Turns a key's quarter turn into the stroke of two door bolts. Datum: key axis; depths in mm behind the door's face.
- Key: head 13.5 x 5, at most 1.7 N m, 90° anticlockwise to open. Fingers must be able to turn the cam too.
- Bolts: two opposite arms, each with a follower 5 across that moves from radius 38 (latched) to 26. Followers end at 8.85, arms at 11.45; from radius 56.5 outward (44.5 when open) the arms rise to 6.5. Up to about 90 N each. The bolts must not be able to turn the cam at either end.
- Pivot: 5 across, from 15 to 11.45.
- Cover: hub of radius 22.2, 3 thick, joined on one side, square to the bolts, by a bridge 18 wide. Two legs, 9 across, at radius 14.5 on the bridge's centre line, one each side of the axis, are to stop the turn.
- A spring nose, radius 1.6, under the bridge and from 3.3 to 8 deep, presses on the cam at about radius 24.6 in both end positions.
- Runs dry against acetal; washed at 70 °C.
- 200,000 a year.

Two curved slots in a 2.5 mm disc push and pull the followers. Each has an eccentric arc between two dwells, 8° long at the latched end and nearly 6° at the open end, where the radius is constant. There a push on a bolt has no lever on the cam, and the key's play costs no stroke. The disc has a radius of 43.5 mm, which leaves 2.9 mm outside the track.

Arc slots at radius 14.5 mm let the cover's legs through, and their ends stop the turn at 90°.

For fingers, a wheel of radius 27 mm stands round the hub and reaches 4.8 mm beyond it, to 0.25 mm below the face. About 137° of it is cut lower, to pass under the bridge through the whole turn. Four notches, 2.8 mm deep, give fingers a hold and the spring nose its seat.

The key's socket, 14 x 5.3 mm with a lead-in, lies along the mould's pull. PA6 is tough and slides dry on acetal, as an unlike plastic should.

The model, in CadQuery:

```python
"""Cam. Drawn latched. The port's key turns it by its socket, a hand by its notched wheel, which stands round the cover's hub up to the face."""

import math

import cadquery as cq

KEY_SLOT = (5.3, 14)
DRAFT, RIB_DRAFT = 1, 0.55
PLAY = 0.25
BOSS_D = 9
SHEET = 3  # thickness of the cover's hub and bridge
FLOOR = -15
WHEEL_R, HUB_R, NOTCH_DEPTH, NOTCH_ANGLE, CAM_R, DISC_Z, DISC_T = 27, 22.2, 3, 55, 43.5, -11.2, 2.5
TURN, DWELL, LATCHED_R, STROKE, FOLLOWER_D = 90, 8, 38, 12, 5
KEY_POST_X = 14.5
PIVOT_D = 5
BRIDGE_W = 18


def polar(radius, angle, across=0):
    c, s = math.cos(math.radians(angle)), math.sin(math.radians(angle))
    return (radius * c - across * s, radius * s + across * c)


def spread(amount, angle):
    """How far a wall leaning by the angle moves over the amount."""
    return abs(amount) * math.tan(math.radians(angle))


def flared(z, length, width, amount, angle):
    """A rectangular block from height z, widening by the angle."""
    grow = 2 * spread(amount, angle)
    return (
        cq.Workplane(origin=(0, 0, z))
        .rect(length, width)
        .workplane(offset=amount)
        .rect(length + grow, width + grow)
        .loft(ruled=True)
    )


top, below_hub = DISC_Z + DISC_T, -SHEET - PLAY
height, open_r = -PLAY - DISC_Z - DISC_T, LATCHED_R - STROKE


def wheel(up):
    """The notched rim, its corners rounded by 1 at the disc, at a height above the disc."""
    inset = spread(up, RIB_DRAFT)
    rim_r, tip_r, root_r = WHEEL_R - inset, 1 - inset, 1 + inset
    notch_r, slant = WHEEL_R - NOTCH_DEPTH, math.sin(math.radians(NOTCH_ANGLE))
    tip_angle = NOTCH_ANGLE + math.degrees(math.asin((1 - notch_r * slant) / (WHEEL_R - 1)))
    tip = cq.Vector(*polar(WHEEL_R - 1, tip_angle))
    root = cq.Vector(notch_r + 1 / slant, 0)
    flank = [
        root + cq.Vector(*polar(root_r, NOTCH_ANGLE + 90)),
        tip + cq.Vector(*polar(tip_r, NOTCH_ANGLE - 90)),
        tip + cq.Vector(*polar(tip_r, (tip_angle + NOTCH_ANGLE - 90) / 2)),
        tip + cq.Vector(*polar(tip_r, tip_angle)),
    ]
    rim = cq.Workplane(origin=(0, 0, top + up)).moveTo(*polar(rim_r, -tip_angle))
    for angle in range(0, 360, TURN):
        left = [polar(p.x, angle, p.y) for p in flank]
        right = [polar(p.x, angle, -p.y) for p in flank]
        rim = (
            rim.threePointArc(right[2], right[1])
            .lineTo(*right[0])
            .threePointArc(polar(root.x - root_r, angle), left[0])
            .lineTo(*left[1])
            .threePointArc(left[2], left[3])
            .threePointArc(polar(rim_r, angle + TURN / 2), polar(rim_r, angle + TURN - tip_angle))
        )
    return rim.close().val()


# an eccentric arc between two dwells, which take up the key's play
arc_start, arc_end = 90 - DWELL, 90 - TURN + DWELL
offset = (LATCHED_R**2 - open_r**2) / (
    2 * (LATCHED_R - open_r * math.cos(math.radians(arc_start - arc_end)))
)
arc_r = LATCHED_R - offset
bend_r = open_r + FOLLOWER_D
bend_angle = arc_start - math.degrees(
    math.acos((bend_r**2 + offset**2 - (arc_r + FOLLOWER_D) ** 2) / (2 * bend_r * offset))
)
arc_centre = cq.Vector(*polar(offset, arc_start))
bend_centre = cq.Vector(*polar(bend_r, bend_angle))
bend_start = arc_centre + (bend_centre - arc_centre).normalized() * arc_r
track = (
    cq.Workplane(origin=(0, 0, DISC_Z))
    .moveTo(*polar(LATCHED_R, 92))
    .threePointArc(polar(LATCHED_R, 87), polar(LATCHED_R, arc_start))
    .tangentArcPoint((bend_start.x, bend_start.y), relative=False)
    .tangentArcPoint(polar(open_r, bend_angle), relative=False)
    .tangentArcPoint(polar(open_r, 90 - TURN - 2), relative=False)
    .offset2D((FOLLOWER_D + PLAY) / 2)
    .extrude(DISC_T)
)
key_track = (  # its ends stop the turn
    cq.Workplane(origin=(0, 0, DISC_Z))
    .moveTo(*polar(KEY_POST_X, 0.5 - TURN))
    .threePointArc(polar(KEY_POST_X, -TURN / 2), polar(KEY_POST_X, -0.5))
    .offset2D((BOSS_D + PLAY) / 2)
    .extrude(DISC_T)
)

cam = cq.Workplane(origin=(0, 0, DISC_Z)).circle(CAM_R).extrude(DISC_T)
for angle in (0, 180):
    cam = cam.cut(track.rotate((0, 0, 0), (0, 0, 1), angle))
    cam = cam.cut(key_track.rotate((0, 0, 0), (0, 0, 1), angle))

hub_r = HUB_R + PLAY
hub = cq.Solid.makeCone(hub_r, hub_r + spread(height, RIB_DRAFT), height, cq.Vector(0, 0, top))
ring = cq.Workplane(obj=cq.Solid.makeLoft([wheel(0), wheel(height)], True)).cut(cq.Workplane(obj=hub))
cam = cam.union(ring)

# the part of the wheel that passes under the cover's bridge
corner = BRIDGE_W / 2 + 1
cam = cam.cut(
    flared(below_hub, CAM_R, CAM_R, SHEET + 1, DRAFT).translate((corner - CAM_R / 2, CAM_R / 2 - corner, 0))
)

socket = (
    cq.Workplane(origin=(0, 0, top))
    .placeSketch(cq.Sketch().rect(KEY_SLOT[0] + 4.3, KEY_SLOT[1] + 4).vertices().fillet(3.5))
    .extrude(height - SHEET, taper=RIB_DRAFT)
    .cut(flared(top, *KEY_SLOT, height - SHEET, RIB_DRAFT))
)
cam = cam.union(socket)

# the key's lead-in
cam = cam.cut(flared(below_hub, KEY_SLOT[0] + 1.2, KEY_SLOT[1] + 1.2, -1.2, -35))

pivot_r, lean = (PIVOT_D + PLAY) / 2, spread(FLOOR - DISC_Z, RIB_DRAFT)
pivot = (
    cq.Workplane("XZ")
    .polyline(
        [
            (pivot_r, DISC_Z),
            (PIVOT_D / 2 + 2.3, DISC_Z),
            (PIVOT_D / 2 + 2.3 - lean, FLOOR),
            (pivot_r + lean, FLOOR),
        ]
    )
    .close()
    .revolve(360, (0, 0), (0, 1))
)
cam = cam.union(pivot)

result = cam
```
